Please specify the straight member of a drone's landing leg, between the pivoting socket at the top and the joint on the skid. Distances are down the leg from its pivot.

The socket has a 25 mm bore; its end stop is at 36 mm and its mouth at 73 mm. The skid's axis is at 460.9 mm. The joint there has a 25.25 mm bore with its stop 13 mm above that axis. Both clamp round the tube.

A thin antenna lead runs down inside and must come out on the inboard side at 372 mm, through a standard grommet for a 6.5 mm hole; its plug has to pass too.

The leg stands 21.8° off upright. A 2 g landing pushes up on the skid with 148 N. Keep the part under 60 g. We buy in tube and can saw and drill it, but cannot cure composites, and carbon is too dear here. 6,000 a year.

Between the two end stops there is 460.9 - 36 - 13 = 411.9 mm, and that is the length.

The worst bending is at the socket's mouth: 148 N acting 144 mm to the side, or 21 N m. A tube of 25 x 1 mm has a section modulus of 435 mm³, so it sees 49 MPa, which phenolic laminate bears. The tube weighs about 42 g. The same size in aluminium would be 84 g and break the limit, and carbon is ruled out by cost.

It is bought as stock tube, sawn square and drilled once. The 6.5 mm hole goes through one wall only, 75.9 mm from the lower end. The bending moment there is under a quarter of that at the socket, so the hole does not decide the strength. Nothing else is cut into the tube, since both ends are held by clamps.

The model, in CadQuery:

```python
"""Leg tube. z = 0 is its lower end, 447.9 mm down the leg from the pivot; z runs up the leg, and -x is inboard."""

from math import hypot
import cadquery as cq

COAX_HOLE = 6.5
TUBE_D, TUBE_WALL = 25, 1
TRACK = 536
CAP_D = 30
LEG_PIVOT = (97, 443)
LEG_L = hypot(TRACK / 2 - LEG_PIVOT[0], LEG_PIVOT[1] - CAP_D / 2)
SOCKET_SEAT = 36
TEE_SEAT = 13
ANTENNA_DOWN = 392
LEG_TUBE_L = LEG_L - SOCKET_SEAT - TEE_SEAT

COAX_HOLE_Z = LEG_L - TEE_SEAT - ANTENNA_DOWN + 20

coax_hole = cq.Workplane("YZ").center(0, COAX_HOLE_Z).circle(COAX_HOLE / 2).extrude(-TUBE_D)

leg = (
    cq.Workplane("XY")
    .circle(TUBE_D / 2)
    .circle(TUBE_D / 2 - TUBE_WALL)
    .extrude(LEG_TUBE_L)
    .cut(coax_hole)
)

result = leg
```
